Planet gear for the fast stage of a robot joint; 15,000 a year.
- Turns on a fixed 3 mm hardened pin with a K3x5x7 needle cage (1 mm needles, cage 7 mm long), which runs directly in the gear.
- Sun: 24 teeth, module 0.3, 20°, no profile shift, 7.35 mm from the pin's axis.
- Ring gear: 72 teeth, same module and pressure angle, teeth shifted outward by 1.074 modules, around the same stage.
- Between two hardened washers, 6 mm across and 7.1 mm apart.
- Load: 300 N on the pin at peak, so 150 N at each mesh, reversing; 4,200 rpm on its pin.
- Slides endwise into mesh at assembly.
- Grease. Tooth flanks can't be ground here.

With a needle cage inside such a small gear, the rim is the weak place. Twenty-four teeth at the standard centre distance, 7.2 mm, would leave 0.72 mm between bore and roots. The given 7.35 mm lets me shift the teeth out by 0.537 modules, and the rim grows to 0.88 mm, 1.3 tooth depths.

The bore is the needles' raceway, so it must be hard and round. The gear is hobbed from 16MnCr5 and case hardened, then the bore is ground to 5.01 mm, which gives 0.01 mm of play. The faces are ground to 7 mm width and leave 0.1 mm of float between the washers. The flanks stay as hobbed, so the case is kept to about 0.15 mm, which limits distortion and leaves the small teeth a tough core.

Both ends of the teeth have a 0.2 mm lead-in for sliding into mesh.

The part in build123d (millimetres):

```python
"""Input planet."""

from math import acos, cos, degrees, pi, radians, sin, tan
from typing import NamedTuple
from build123d import *

RING_RATIO = 3
PRESSURE_ANGLE = 20
DEDENDUM = 1.25
TOOTH_LEAD_IN = 0.7
NEEDLE_PLAY = 0.01  # a G6 bore round a pin of tolerance 0 / -0.002
IN_M, IN_Z, IN_BACKLASH = 0.3, 24, 0.015
IN_PCD = 14.7  # the planets' teeth are shifted out, which leaves a rim of 1.3 tooth depths round the needles
IN_PIN_D = 3
IN_PLANET_W = 7
IN_NEEDLE_D = 1
IN_PLANET_EDGE = 0.1
IN_PLANET_BORE = IN_PIN_D + 2 * IN_NEEDLE_D + NEEDLE_PLAY


def polar(radius, angle):
    return radius * cos(radians(angle)), radius * sin(radians(angle))


def spread(count, first=0):
    return [first + 360 * k / count for k in range(count)]


def circles(builder, d):
    """The round edges of that diameter, from the rear to the front."""
    return builder.edges().filter_by(GeomType.CIRCLE).filter_by(lambda edge: abs(2 * edge.radius - d) < 1e-6).sort_by(Axis.Z)


def half_section(corners, front=0):
    """The sketch of a turned piece, from corners (diameter, depth), with a chamfer or a negative corner radius as a third size."""
    with BuildSketch(Plane.XZ) as sketch:
        with BuildLine():
            Polyline(*[(d / 2, front - depth) for d, depth, *_ in corners], close=True)
        make_face()
        for d, depth, *size in corners:
            if size:
                corner = sketch.vertices().sort_by_distance((d / 2, front - depth))[0]
                chamfer(corner, size[0]) if size[0] > 0 else fillet(corner, -size[0])
    return sketch.sketch


def involute(angle):
    return tan(angle) - angle


class Gear(NamedTuple):
    """Involute teeth. For a ring gear the sizes are those of its opening, and the backlash is negative."""
    module: float
    teeth: int
    shift: float
    backlash: float

    def radius(self, modules):
        """The radius so many modules outside the middle of the teeth."""
        return self.module * (self.teeth / 2 + self.shift + modules)

    def lead_in(self):
        """The chamfer on the ends of the teeth, which lets them slide into mesh."""
        return round(TOOTH_LEAD_IN * self.module, 1)

    def base(self):
        return self.module * self.teeth / 2 * cos(radians(PRESSURE_ANGLE))

    def flank(self, low, high, shares):
        """Points (radius, angle from the middle of the tooth) between two radii."""
        pressure = radians(PRESSURE_ANGLE)
        at_base = (pi / 2 + 2 * self.shift * tan(pressure) - self.backlash / self.module) / self.teeth + involute(pressure)
        return [(r, degrees(at_base - involute(acos(min(self.base() / r, 1))))) for r in (low + (high - low) * share for share in shares)]


def stage(module, teeth, pin_pcd, backlash, sun_share):
    """Sun, planet and ring of one stage, shifted so that the planets run on that circle; the sun takes its share of the shift."""
    pressure = radians(PRESSURE_ANGLE)
    working = acos(2 * module * teeth * cos(pressure) / pin_pcd)
    shift = (involute(working) - involute(pressure)) * teeth / tan(pressure)
    sun, planet = round(sun_share * shift, 3), round((1 - sun_share) * shift, 3)
    return Gear(module, teeth, sun, backlash), Gear(module, teeth, planet, backlash), Gear(module, RING_RATIO * teeth, sun + 2 * planet, -backlash)


IN_SUN, IN_PLANET, IN_RING = stage(IN_M, IN_Z, IN_PCD, IN_BACKLASH, 0)


def gear_sketch(gear, z=0):
    """A spur gear with round roots and a tooth on +x."""
    tip, root, step = gear.radius(1), gear.radius(-DEDENDUM), 360 / gear.teeth
    foot = max(gear.base(), gear.radius(-1))
    side = gear.flank(foot, tip, (0, 0.1, 0.35, 0.65, 1))
    with BuildSketch(Plane.XY.offset(z)) as sketch:
        with BuildLine():
            for a in spread(gear.teeth):
                Spline(*[polar(r, a - half) for r, half in side])
                ThreePointArc(polar(tip, a - side[-1][1]), polar(tip, a), polar(tip, a + side[-1][1]))
                Spline(*[polar(r, a + half) for r, half in side[::-1]])
                ThreePointArc(polar(foot, a + side[0][1]), polar(root, a + step / 2), polar(foot, a + step - side[0][1]))
        make_face()
    return sketch.sketch


def lead_in_sketch(gear, depth, way=1, front=0):
    """What the lead-in takes off the tips of a gear's teeth, at its front (1) or rear (-1) face."""
    size, tip = gear.lead_in(), 2 * gear.radius(1)
    return half_section([(tip - 4 * size, depth - way * size), (tip + 2 * size, depth - way * size), (tip + 2 * size, depth + 2 * way * size)], front)


teeth = IN_PLANET
width = IN_PLANET_W
bore = IN_PLANET_BORE
edge = IN_PLANET_EDGE

with BuildPart() as gear:
    extrude(gear_sketch(teeth), -width)
    for depth, way in ((0, 1), (width, -1)):
        revolve(lead_in_sketch(teeth, depth, way), Axis.Z, mode=Mode.SUBTRACT)
    Hole(bore / 2)
    chamfer(circles(gear, bore), edge)

result = gear.part
```
